- The fork turns with a robot's forearm roll joint and carries the tilting wrist housing between its cheeks.
- Datum: the wrist centre, where roll and tilt axes cross.
- Roll reducer's carrier: face 307 mm behind the centre, 216 mm pilot, M12 threads on a 188 mm circle. Peak torque 8.7 kN m.
- Sixteen M10 nuts on a 270 mm circle, just behind the fork, hold that reducer and the wrist to the forearm; a socket must reach them from the front.
- Tilt reducer's carrier: face 142 mm to one side, M12 threads on a 204 mm circle. The 72 mm bearing holder of its pinion enters it through the cheek and centres it. Peak torque 8.6 kN m.
- The housing's other trunnion face is 104 mm to the opposite side; a 65 mm bearing holder enters it through the cheek.
- The housing is 159 mm in radius with a neck of 116 mm radius, and swings ±120°, or 126° in a crash. From 166 mm out the neck widens to a nose of 127 mm radius, which ends with the tool flange at 290 mm.
- Two crash buffers on the neck, 176 mm from the tilt axis and 100 mm toward the tilt reducer, meet the fork at 121° and fold by 15 mm at 60 kN: 10.6 kN m about the tilt axis.
- Two drives arrive on the roll axis, turn outward 220 mm behind the centre through 90 and 65 mm bearing holders, and go forward by a belt in each cheek. The outer drive's gear runs in a bearing of 95 mm outside diameter, 26 mm wide, let into the roll face.
- The gears run in oil, which they share with the roll reducer; liquid sealant closes the joint at its carrier's face.
- 800 a year.

Two open cheeks carry the whole load, so I want stiffness in little thickness: ductile iron, sand cast. One core forms the gap and another the closed oil room for the bevel gears.

The gap follows the housing's sweep at 163 mm radius, 4 mm clear. Its slanted walls clear the neck up to 126°, and the buffers strike them. The cheeks are about 26 mm thick. A milled pocket for the belt leaves roughly 14 mm under it.

The tilt reducer's face is further out than the trunnion, so that cheek stands 24 mm further out than the other. The same cover then fits both.

Twelve M12 screws go through a 27 mm wall into the roll carrier, in two groups above and below, reached through pockets from the gap. Eighteen hold the tilt carrier. The roll face is milled first and locates the casting; the cross bores follow in one clamping, so that they line up.

The part in CadQuery (millimetres):

```python
"""Wrist fork. A4 is the roll joint, A5 the tilt joint."""

import math
import cadquery as cq

X, Y, Z = cq.Vector(1, 0, 0), cq.Vector(0, 1, 0), cq.Vector(0, 0, 1)


def spot(point, out, across=None):
    """A place on a face: z points out of the metal, x along `across`."""
    return cq.Location(cq.Plane(point, across or (Y if abs(out.x) > 0.9 else X), out))


def under(place, depth):
    """The place on the other side of a wall of that depth."""
    return place * cq.Location((0, 0, -depth)) * cq.Location((0, 0, 0), (1, 0, 0), 180)


def ring(place, circle, angles):
    """Places on a bolt circle; a count spaces them evenly, astride the x axis."""
    angles = [(k + 0.5) * 360 / angles for k in range(angles)] if isinstance(angles, int) else angles
    return [place * cq.Location((0, 0, 0), (0, 0, 1), a) * cq.Location((circle / 2, 0, 0)) for a in angles]


def grid(place, xs, ys=(0,)):
    return [place * cq.Location((x, y, 0)) for x in xs for y in ys]


ARM_LENGTH = 1025
FLANGE_X = 290
STOCK = 3
LEAD_IN = 0.8
PITCH = {3: 0.5, 4: 0.7, 5: 0.8, 6: 1, 8: 1.25, 10: 1.5, 12: 1.75, 16: 2, 20: 2.5, 24: 3}
CLEAR = {3: 3.4, 4: 4.5, 5: 5.5, 6: 6.6, 8: 9, 10: 11, 12: 13.5, 16: 17.5, 20: 22, 24: 25}
BEARINGS = {"3012": (60, 95, 26)}
SHIMS = {75: (95, 1)}  # packs of DIN 988 rings by their bore: outside, and the thickness before setting
ROLL = dict(case_circle=270, hub=216, hub_circle=188, hub_m=12)
WRIST = dict(hub=236, hub_circle=204, hub_m=12, bore=72)
PILOT = 5
ROLL_HUB_ANGLES, TILT_HUB_ANGLES = ([s * (127.5 - 15 * k) for s in (1, -1) for k in range(count)] for count in (6, 9))
FORK_SEAT = spot((718 - ARM_LENGTH, 0, 0), -X)
CHEEK_IN, CHEEK_OUT, BELT_FLOOR, FORK_WALL, CROSS_X = 118, 146, 134, 27, -220
CHEEK_SET = {1: 0, -1: 24}  # the cheek beside the A5 reducer stands so much further out; the same cover fits both
FORK_ROWS = [(x, h, w, w * (1 + CHEEK_SET[-1] / CHEEK_OUT), n) for x, w, h, n in [
    (-315, 138, 141, 2), (-300, 149, 143, 2.1), (-280, 170, 144, 2.4), (-255, 181, 145, 2.8), (-200, 186, 146, 3.3), (-100, 190, 153, 4.1), (0, 192, 159, 4.7),
    (60, 190, 147, 4.7), (110, 182, 115, 4.5), (140, 171, 76, 4.3), (154, 162, 42, 4.1), (159, 155, 16, 4)]]
TILT_R = 159
TRUNNION_Y = 104
SWING_GAP = 4
NOSE_R, NECK_R, COLLAR = 127, 116, (166, 180)
TILT_END = 126  # the fork clears the nose up to here, where a buffer has folded; it is met a degree past the range
A5_SEAT = spot((0, -CHEEK_IN - CHEEK_SET[-1], 0), Y)
COVER_SCREWS = [(x, s * z) for x, z in ((-240, 85), (-130, 114), (-10, 129), (99, 82)) for s in (1, -1)]
IDLER_Z = 11.2
IDLERS = [spot((CROSS_X / 2, s * (BELT_FLOOR + CHEEK_SET[s]), IDLER_Z), Y * s, -Z) for s in (1, -1)]
FORK_OIL = [spot((-214, 0, s * 57), Z * s) for s in (1, -1)]
ZERO_D, ZERO_DEPTH, ZERO_PITCH, ZERO_AT = 6, 9, 85, dict(A4=640, A5=48)
LARGE_HOLDER = dict(d=90, seat=150, rim=15, screws=4)
LITTLE_HOLDER = dict(d=65, seat=126, rim=15, screws=8)  # on the A5 axis, this holder is also the tilt housing's trunnion
PINION_HOLDER = dict(d=WRIST["bore"], seat=128, rim=21, screws=4)  # it also centres the A5 carrier in the fork


def turned(profile):
    """A solid of revolution about z through the points (r, z)."""
    return cq.Workplane("XZ").polyline(profile).close().revolve(360, (0, 0, 0), (0, 1, 0)).val()


def tube(d, z0, z1):
    return turned([(0, z0), (d / 2, z0), (d / 2, z1), (0, z1)])


def slab(w, h, r, z0, z1):
    """A block with round corners from z0 to z1."""
    base = cq.Workplane("XY", origin=(0, 0, z0))
    if h == 2 * r:
        return base.slot2D(w, h).extrude(z1 - z0).val()
    return base.rect(w, h).extrude(z1 - z0).edges("|Z").fillet(r).val()


def drilled(places, d, depth, tap=0, pitch=0):
    r = (d - pitch) / 2
    thread = [(d / 2, 0.5), (d / 2, -tap), (r, -tap)] if tap else [(r, 0.5)]
    shape = turned([(0, 0.5), *thread, (r, -depth), (0, -depth - 0.6 * r)])
    return [shape.moved(p) for p in places]


def tapped(places, m, length, pitch=0):
    pitch = pitch or PITCH[m]
    return drilled(places, m, length + 3 * pitch, length, pitch)


def passing(places, m, wall):
    return drilled(places, CLEAR[m], wall + 1)


def milled(place, w, h, r, rise=STOCK + 2):
    return slab(w, h, r, 0, rise).moved(place)


def faced(place, d, rise=STOCK + 2):
    return tube(d, 0, rise).moved(place)


def bored(place, d, depth, rise=1):
    r = d / 2
    return turned([(0, -depth), (r, -depth), (r, -LEAD_IN), (r + LEAD_IN + rise, rise), (0, rise)]).moved(place)


def section(x, half, wide, deep, n):
    """A full oval across x, widest at y = 0."""
    edges = []
    for high in (-deep, wide):
        turns = [k * math.pi / 400 for k in range(401)]
        rise = [abs(math.sin(t)) ** (2 / n) if 0 < k < 400 else 0 for k, t in enumerate(turns)]
        fine = [complex(high * r, half * math.copysign(abs(math.cos(t)) ** (2 / n), math.cos(t))) for t, r in zip(turns, rise)]
        run = [0]
        for a, b in zip(fine, fine[1:]):
            run.append(run[-1] + abs(b - a))
        points = [fine[0]]
        for k in range(1, 12):
            s = run[-1] * k / 12
            i = sum(length <= s for length in run) - 1
            points.append(fine[i] + (fine[i + 1] - fine[i]) * (s - run[i]) / (run[i + 1] - run[i]))
        points.append(fine[-1])
        ways = [cq.Vector(0, way * high, 0).normalized() * (run[-1] / 12) for way in (1, -1)]
        edges.append(cq.Edge.makeSpline([cq.Vector(x, p.real, p.imag) for p in points], tangents=ways, parameters=list(range(13)), scale=False))
    return cq.Wire.assembleEdges(edges)


def even(rows, count):
    """Rows at even steps, on curves that pass through the given ones and never overshoot them."""
    steps = [math.hypot(b[0] - a[0], max(abs(v - u) for u, v in zip(a[1:], b[1:]))) for a, b in zip(rows, rows[1:])]
    rates = [[(v - u) / h for u, v in zip(a, b)] for a, b, h in zip(rows, rows[1:], steps)]
    slopes = [rates[0], *([2 * p * q / (p + q) if p * q > 0 else 0 for p, q in zip(a, b)] for a, b in zip(rates, rates[1:])), rates[-1]]
    out = []
    for i in range(count):
        s, k = i * sum(steps) / (count - 1), 0
        while k < len(steps) - 1 and s > steps[k]:
            s, k = s - steps[k], k + 1
        t, h = s / steps[k], steps[k]
        out.append([(1 + 2 * t) * (1 - t) ** 2 * a + t * (1 - t) ** 2 * h * p + t * t * (3 - 2 * t) * b + t * t * (t - 1) * h * q for a, b, p, q in zip(rows[k], rows[k + 1], slopes[k], slopes[k + 1])])
    return out


ALONG_ARM = spot((0, 0, 0), X)
ACROSS, FORK_THROAT = spot((0, 0, 0), Y), BEARINGS["3012"][1] - 2 * STOCK


def wrist_skin():
    """Fork and cheek covers are cut from this one body."""
    return cq.Solid.makeLoft([section(*row) for row in even(FORK_ROWS, 36)])


def fork_form():
    back, r = FORK_ROWS[0][:2]
    width = 2 * (CHEEK_OUT + STOCK) + CHEEK_SET[-1]
    block = cq.Workplane("XY", origin=(0, -CHEEK_OUT - CHEEK_SET[-1] - STOCK, 0)).box(900, width, 900, centered=(True, False, True))
    # The deeper cheek is bevelled down to the A4 joint
    bevel = turned([(r + 2, back - 1), (r + 82, back - 1), (r + 82, back + 33)]).moved(ALONG_ARM)
    return cq.Workplane(obj=wrist_skin()).intersect(block, clean=False).cut(bevel, clean=False)


def fork_gap_core():
    """The room that the tilt housing sweeps, and two pockets for the screws into the A4 carrier. The buffers strike the two slants."""
    back, clear, half = math.radians(180 - TILT_END), NECK_R + SWING_GAP, CHEEK_IN + 2
    apex, reach = -clear / math.sin(back), 200
    width = 2 * half + CHEEK_SET[-1]
    core = (
        cq.Workplane("XZ", origin=(0, half, 0))
        .polyline([(apex, 0), (apex - reach / math.tan(back), -reach), (reach, -reach), (reach, reach), (apex - reach / math.tan(back), reach)])
        .close()
        .extrude(width)
        .union(cq.Workplane("XZ", origin=(0, half, 0)).circle(TILT_R + SWING_GAP).extrude(width))
    )
    # A saddle at each end of the swing takes the nose's collar and the tool flange
    saddle = turned([(0, COLLAR[0] - 5), (NECK_R, COLLAR[0] - 5), (NOSE_R + SWING_GAP, COLLAR[1] - 2), (NOSE_R + SWING_GAP, FLANGE_X + 10), (0, FLANGE_X + 10)])
    saddle = saddle.moved(ALONG_ARM * cq.Location((0, 0, 0), (0, 0, 1), 180))
    for angle in (TILT_END, TILT_END - 10):
        core = core.union(cq.Workplane().newObject([saddle.moved(cq.Location((0, 0, 0), (0, 1, 0), s * angle)) for s in (1, -1)]))
    core = core.cut(cq.Workplane().newObject([tube(WRIST["hub"], -10, STOCK).moved(A5_SEAT), tube(112, TRUNNION_Y + 4, CHEEK_OUT).moved(ACROSS)]))
    pockets = [slab(160, 58, 18, STOCK, 120).moved(p) for p in grid(under(FORK_SEAT, FORK_WALL), (0,), (88, -88))]
    return core.union(cq.Workplane().newObject(pockets))


def fork_gear_core():
    """The bevel gears' oil room."""
    near, far = LITTLE_HOLDER["seat"] - 36, 36 - LARGE_HOLDER["seat"]
    room = turned([(0, far - 100), (42, far - 100), (42, far - 6), (48, far), (48, near), (29.5, near + 6), (29.5, near + 100), (0, near + 100)])
    return cq.Workplane(obj=room.moved(cq.Location((CROSS_X, 0, 0)) * ACROSS)).union(cq.Workplane(obj=tube(FORK_THROAT, -85, 50).moved(FORK_SEAT)))


def cheek_face(x, side, y=CHEEK_OUT, z=0):
    return spot((x, side * (y + CHEEK_SET[side]), z), Y * side)


def holder_screws(place, holder):
    return ring(place, holder["d"] + holder["rim"] + 1, holder["screws"])


def holder_seat(floor, holder, depth):
    return [faced(floor, holder["d"] + 2 * holder["rim"] + 3, 25), bored(floor, holder["d"], depth)]


FORK_ZEROS = [spot((ZERO_AT["A4"] + ZERO_PITCH - ARM_LENGTH, 0, 141), Z), spot((0, ZERO_AT["A5"] + ZERO_PITCH, 149), Z)]
FORK_HUB_SCREWS = ring(under(FORK_SEAT, FORK_WALL), ROLL["hub_circle"], ROLL_HUB_ANGLES)
CHEEK_HUB_SCREWS = ring(cheek_face(0, -1), WRIST["hub_circle"], TILT_HUB_ANGLES)
FORK_TOOLING, CHEEK_TOOLING = grid(FORK_SEAT, (-27, 27), (-69, 69)), ring(cheek_face(0, 1), WRIST["hub_circle"], (22.5, 127.5, -22.5, -127.5))
NUT_WAY = milled(spot((-270, 0, 12 - ROLL["case_circle"] / 2), -Z), 130, 24, 12, rise=28)  # as A4 is turned, a socket reaches each of the wrist's nuts through it
HOLDER_SEATS = [
    (spot((CROSS_X, -LARGE_HOLDER["seat"], 0), -Y), LARGE_HOLDER, 36),
    (spot((CROSS_X, LITTLE_HOLDER["seat"], 0), Y), LITTLE_HOLDER, 36),
    (cheek_face(0, 1, LITTLE_HOLDER["seat"]), LITTLE_HOLDER, 19),
    (cheek_face(0, -1, PINION_HOLDER["seat"]), PINION_HOLDER, 15)]
FORK_CUTS = [
    faced(FORK_SEAT * cq.Location((0, 0, PILOT)), 300), bored(FORK_SEAT * cq.Location((0, 0, PILOT)), ROLL["hub"], PILOT),
    bored(FORK_SEAT, BEARINGS["3012"][1], BEARINGS["3012"][2] + 2 * SHIMS[75][1]),
    *(faced(p, 21) for p in FORK_HUB_SCREWS),
    *(milled(cheek_face(-75, s), 500, 320, 110) for s in (1, -1)),
    *(milled(cheek_face(CROSS_X / 2, s, BELT_FLOOR, 5), 126 - CROSS_X, 126, 62, rise=15) for s in (1, -1)),
    *(cut for seat in HOLDER_SEATS for cut in holder_seat(*seat)),
    *(faced(p, 28, 8) for p in FORK_OIL), NUT_WAY,
    *(faced(p, 14, 8) for p in FORK_ZEROS)]
FORK_HOLES = [
    *passing(FORK_TOOLING, 6, FORK_WALL + STOCK), *tapped(CHEEK_TOOLING, 8, CHEEK_OUT - CHEEK_IN + 2),
    *passing([under(p, FORK_WALL) for p in FORK_HUB_SCREWS], ROLL["hub_m"], FORK_WALL + STOCK),
    *(hole for floor, holder, _ in HOLDER_SEATS for hole in tapped(holder_screws(floor, holder), 6, 15)),
    *tapped(IDLERS, 8, 22), *passing(CHEEK_HUB_SCREWS, WRIST["hub_m"], CHEEK_OUT - CHEEK_IN + STOCK),
    *tapped([cheek_face(x, s, z=z) for x, z in COVER_SCREWS for s in (1, -1)], 6, 15),
    *tapped(FORK_OIL, 16, 18, 1.5), *drilled(FORK_ZEROS, ZERO_D, ZERO_DEPTH)]

fork = fork_form().cut(cq.Workplane().newObject([fork_gap_core().val(), fork_gear_core().val()]), clean=False)
fork = fork.cut(tube(WRIST["hub"] + 10, 0, STOCK + 1).moved(A5_SEAT), clean=False)
for cut in FORK_CUTS:
    fork = fork.cut(cut, clean=False)
fork = fork.cut(cq.Workplane().newObject(FORK_HOLES), clean=False)

result = fork
```
